In a robot's wrist, an 8 mm cross shaft carries a mitre gear in an oil-filled room and a belt pulley in the dry space outside. Design the housing for its bearings. All lengths count outward from the gears' apex.

The room's mouth is a 38 H7 seat that begins at 24 mm, in a flat face 58 mm across with four M4 threads on a 47 mm circle. Two 8 × 19 × 6 ball bearings are to be used. The inner one is pressed onto the shaft beforehand, against the gear's back at 25 mm. An 8 × 16 × 7 lip seal keeps the oil in. The pulley begins at 49 mm with a 12 mm hub, its wider rim at 50 mm, and its belt pulls with 100 N at 56 mm.

In one of three places, a 25 × 37 × 7 bearing must also sit round the outside, from 36 to 43 mm, and carry 200 N. It warms by 40 K. Number: 2,400 a year.

All three places get the same sleeve, so each has the 25 mm journal for the outer bearing, though only one uses it. A shoulder at 36 mm stops that bearing.

The bearings go as far apart as the room allows, at 25 and 43 mm. With 18 mm between their centres, the belt loads the outer one with 100 × 28 / 18 = 156 N. The seal sits between them, so the inner bearing runs in the oil.

The inner bearing comes in with the shaft and must slide, so its seat is 19 mm. The outer one is pressed into 18.99 mm, against a 14 mm shoulder. That 0.01 mm is why the sleeve is C45: aluminium would outgrow the steel ring by 19 × 11·10⁻⁶ × 40 = 0.008 mm when warm, and nearly free it.

A 3 mm spigot, 37.96 mm across, centres the sleeve. A 56 mm flange, 5 mm thick, takes the four M4 screws; liquid sealant under it stops the oil that gets past the spigot. It is turned in two chuckings, then drilled.

CAD program (build123d, mm):

```python
"""Bearing sleeve. z runs outward from its inner end, which lies 21 mm from the gears' apex."""

import math
from collections import namedtuple
from build123d import *

CLEAR = {3: 3.4, 4: 4.5, 5: 5.5, 6: 6.6, 8: 9, 10: 11, 12: 13.5, 16: 17.5}
LEAD_IN = 0.5
PLAY = 0.04  # comes off a spigot or shaft that slides into its seat
TIGHT = 0.01  # interference of a pressed bearing ring, which also stops on a shoulder
POINT = 140  # of the drills
Ring = namedtuple("Ring", "count thread circle first", defaults=[0])  # of screws
SLEEVE_RING = Ring(4, 4, 47, 45)
UP = Plane.XY
Cut = namedtuple("Cut", "kind side at d top depth cored pitch size lead", defaults=[0, 0, None, None])
Turned = namedtuple("Turned", "outer inner")


def polar(r, degrees, about=(0, 0)):
    return about[0] + r * math.cos(math.radians(degrees)), about[1] + r * math.sin(math.radians(degrees))


def circle_of(ring, about=(0, 0)):
    return [polar(ring.circle / 2, ring.first + k * 360 / ring.count, about) for k in range(ring.count)]


def drilled(side, d, top, depth, at):
    return Cut("drill", side, at, d, top, depth)


def pilot_hole(cut):
    """Diameter and depth to which a hole is drilled."""
    if cut.kind == "tap":
        return round(cut.d - cut.pitch + 0.01, 1), cut.depth + 2.5 * cut.pitch
    return (cut.d - 0.2, cut.depth + 1) if cut.kind == "ream" else (cut.d, cut.depth)


def spun(points, plane=Plane.XY):
    """The solid that a half section of (radius, height) sweeps about the plane's z."""
    with BuildPart() as solid:
        with BuildSketch(Plane(plane.origin, plane.x_dir, -plane.y_dir)):
            with BuildLine():
                Polyline(*points, close=True)
            make_face()
        revolve(axis=Axis(plane.origin, plane.z_dir))
    return solid.part


def oblong(w, h, r, *at):
    with BuildSketch() as sketch:
        with Locations(*at or [(0, 0)]):
            RectangleRounded(w, h, r)
    return sketch.sketch


def cutter(cut):
    """The room that one cut leaves, its mouth at the origin."""
    r, deep = cut.d / 2, -cut.depth
    if cut.kind == "pocket":
        with BuildPart() as room:
            extrude(oblong(*cut.size, r), deep)
        return room.part
    if cut.kind == "notch":
        with BuildPart() as room:
            with BuildSketch(UP.offset(1)):
                SlotCenterToCenter(cut.size[0], cut.d + 2, rotation=cut.size[1])
            extrude(amount=deep - 0.95, taper=45)
        return room.part
    if cut.kind in ("recess", "spotface", "groove"):
        return spun([(0, 0), (r, 0), (r, deep), (0, deep)])
    if cut.kind == "seat":
        return spun([(0, 0), (r + cut.lead[0], 0), (r, -cut.lead[1]), (r, deep), (0, deep)])
    d, depth = pilot_hole(cut)
    upper = [(r, 0), (r, deep), (d / 2, deep)] if cut.kind != "drill" else [(r, 0)]
    return spun([(0, 0), *upper, (d / 2, -depth), (0, -depth - d / 2 / math.tan(math.radians(POINT / 2)))])


def machine(cuts):
    """Takes a table of cuts from the piece that is being built."""
    for cut in cuts.values():
        room = cutter(cut)
        with Locations(mouths(cut)):
            add(room, mode=Mode.SUBTRACT)


def mouths(cut, lift=0, within=Location()):
    return [within * cut.side.location * Pos(u, v, cut.top + lift) for u, v in cut.at]


def contour(steps, way):
    """(radius, z) along the steps of a turned shape, each proud corner chamfered; way is 1 outside, -1 inside."""
    points, z = [], 0
    for k, (d, length, *cone) in enumerate(steps):
        drops = [way * (d - steps[j][0]) / 2 if 0 <= j < len(steps) else 2 for j in (k - 1, k + 1)]
        a, b = (0 if drop <= 0 or not d else LEAD_IN if min(drop, length) >= 2 else 0.3 for drop in drops)
        points += [(d / 2 - way * a, z), (d / 2, z + a)] if a else [(d / 2, z)]
        z += length
        along, inward = (cone[0], round(cone[0] * math.tan(math.radians(20)), 1)) if cone else (b, b)
        points += [(d / 2, z - along), (d / 2 - way * inward, z)] if b else [(d / 2, z)]
    return points


def turn(shape):
    """Adds a turned shape to the piece that is being built."""
    add(spun(contour(shape.outer, 1) + contour(shape.inner, -1)[::-1]))


BEARING_SLEEVE = Turned([(38 - PLAY, 3), (56, 5), (28, 7), (25, 13)], [(28, 4), (19, 6), (16, 9), (14, 3), (19 - TIGHT, 6)])
SLEEVE_CUTS = {"screws": drilled(UP, CLEAR[4], 8, 6, circle_of(SLEEVE_RING))}

with BuildPart() as sleeve:
    turn(BEARING_SLEEVE)
    machine(SLEEVE_CUTS)

result = sleeve.part
```
